Body of a carriage that rolls along a 200 mm square beam. Datum: beam axis, carriage middle; x forward, y across, z up.

- Guide bar: front face x 125, z -37 to 13. A rack on the beam reaches x 14.
- Four M10 roller axles: y ±100, z 36.5 and -60.5, rollers at x 117; 400 N on each upper one.
- Top plate at z 144, with a drive at x 48.
- Column in front, at x 226: M8 at z -66, -6, 54, 114; 8 mm pins at z -36, 84.
- A 64 mm square motor housing hangs at x 165; keys reach it from +y at z 105.
- Face-roller brackets inside both sides, z -23.
- M12x1 switches: front, y -62, z -66 and 76.
- On the +y side: valve, M4 at x 151 and 181, z 48, lead at x 166, z 60; hose clamp, M5 at x 60, z 120.
- Buffers strike at x 136, z -66.
- Width up to 300 mm. Three a year.

Rollers and column want one stiff front, with room behind it for the motor. A channel folded from 8 mm S235 gives that with two bends: 286 mm wide, 237 mm high, front face at x 226.

An upper roller pulls on its axle 101 mm behind the plate: 400 x 101 = 40,400 N mm. Across a 28 mm axle shoulder that is about 2.9 kN on the M10 bolt, well below its preload. The 8 mm also gives the column's M8 screws six turns.

The sides are stepped to stay 4 mm off the bar and the beam. Above the beam they run back to x 28, to carry the top plate under the drive, 14 mm clear of the rack. Low down they start at x 129, so a buffer's middle lands only 7 mm from the edge.

A 50 mm hole in the +y side lets keys in. Holes and threads are finished after welding; the pin holes are reamed together with the column.

The model, in CadQuery:

```python
"""Carriage shell."""

import cadquery as cq

BOTH = (-1, 1)
CLEAR = {3: 3.4, 4: 4.5, 5: 5.5, 6: 6.6, 8: 9, 10: 11}
BEND_R = {2: 2, 3: 3, 4: 4, 5: 5, 6: 8, 8: 10, 10: 12}  # inside radius by thickness
LEAD_IN = 0.5  # chamfer at the mouth of a seat
EDGE_BREAK = 0.3
BEARING_D = 47
SENSOR_M = 12
DOWEL_D = 8
BEAM_W = 200
GUIDE_BAR_H = 50
GUIDE_BAR_T = 20
GUIDE_BAR_Z = -12
GUIDE_SEAT_T = 5
HAND_HOLE = 50
SHELL_W, SHELL_T, SHELL_FRONT, SHELL_LOW, SHELL_TOP = 286, 8, 226, -93, 144
SHELL_EAR_X, SHELL_STEP_Z, SHELL_GAP = 28, 24, 4
ROLLER_Y = 100
ROLLER_Z = [GUIDE_BAR_Z + s * (GUIDE_BAR_H + BEARING_D) / 2 for s in BOTH]
BAR_FACE = BEAM_W / 2 + GUIDE_SEAT_T + GUIDE_BAR_T
SCREW_X = 165
LANTERN_WINDOW_Z = -39
COLUMN_Z = -116
COLUMN_SCREWS, COLUMN_DOWELS = (50, 110, 170, 230), (80, 200)
Z_SENSOR_Y, Z_SENSOR_Z = -62, (-66, 76)
VALVE_AT = (166, 48)
VALVE_SCREWS = 30
VALVE_LEAD = (0, -12)
VALVE_LEAD_HOLE = 10
HOSE_CLAMP_AT = (60, 134)
HOSE_CLAMP_DROP = 14

ROLLER_AXLES = [(s * ROLLER_Y, z) for s in BOTH for z in ROLLER_Z]
VALVE_FIXINGS = [(VALVE_AT[0] + s * VALVE_SCREWS / 2, VALVE_AT[1]) for s in BOTH]
SHELL_HAND_HOLE = (SCREW_X, SHELL_TOP + LANTERN_WINDOW_Z)

half, beam = SHELL_W / 2, BEAM_W / 2 + SHELL_GAP
bar = BAR_FACE + SHELL_GAP
length, height = SHELL_FRONT - SHELL_EAR_X, SHELL_TOP - SHELL_LOW

# the bent sheet, open towards the beam
base = cq.Workplane("XY", origin=(SHELL_EAR_X, 0, SHELL_LOW))
inside = (
    base.box(length - SHELL_T, SHELL_W - 2 * SHELL_T, height, centered=(False, True, False))
    .edges("|Z and >X")
    .fillet(BEND_R[SHELL_T])
)
shell = (
    base.box(length, SHELL_W, height, centered=(False, True, False))
    .edges("|Z and >X")
    .fillet(BEND_R[SHELL_T] + SHELL_T)
    .cut(inside)
)

# room for the beam and its guide bar
opening = (
    cq.Workplane("XZ")
    .moveTo(0, SHELL_LOW)
    .lineTo(bar, SHELL_LOW)
    .lineTo(bar, SHELL_STEP_Z - 4)
    .tangentArcPoint((-4, 4))
    .lineTo(beam, SHELL_STEP_Z)
    .lineTo(beam, beam - 8)
    .tangentArcPoint((-8, 8))
    .lineTo(0, beam)
    .close()
    .extrude(half, both=True)
)
shell = shell.cut(opening)

# the sheet's outline on both sides, without the edges across its thickness and the ends of the bends
shell = (
    shell.edges()
    .filter(lambda e: all(abs(e.Length() - size) > 0.01 for size in (SHELL_T, height)))
    .chamfer(EDGE_BREAK)
)

# holes in the front
shell = (
    shell.copyWorkplane(cq.Workplane("YZ", origin=(SHELL_FRONT, 0, 0)))
    .pushPoints(ROLLER_AXLES)
    .hole(CLEAR[10], SHELL_T)
    .pushPoints([(0, COLUMN_Z + z) for z in COLUMN_SCREWS])
    .hole(8, SHELL_T)
    .pushPoints([(0, COLUMN_Z + z) for z in COLUMN_DOWELS])
    .cskHole(DOWEL_D, DOWEL_D + 2 * LEAD_IN, 90, SHELL_T)
    .pushPoints([(Z_SENSOR_Y, z) for z in Z_SENSOR_Z])
    .hole(SENSOR_M, SHELL_T)
)

# holes in the far side
far_holes = (
    (VALVE_FIXINGS, 4),
    ([(VALVE_AT[0] + VALVE_LEAD[0], VALVE_AT[1] - VALVE_LEAD[1])], VALVE_LEAD_HOLE),
    ([(HOSE_CLAMP_AT[0], HOSE_CLAMP_AT[1] - HOSE_CLAMP_DROP)], 5),
    ([SHELL_HAND_HOLE], HAND_HOLE),
)
for places, d in far_holes:
    shell = shell.cut(
        cq.Workplane("XZ", origin=(0, half, 0)).pushPoints(places).circle(d / 2).extrude(SHELL_T)
    )

result = shell
```
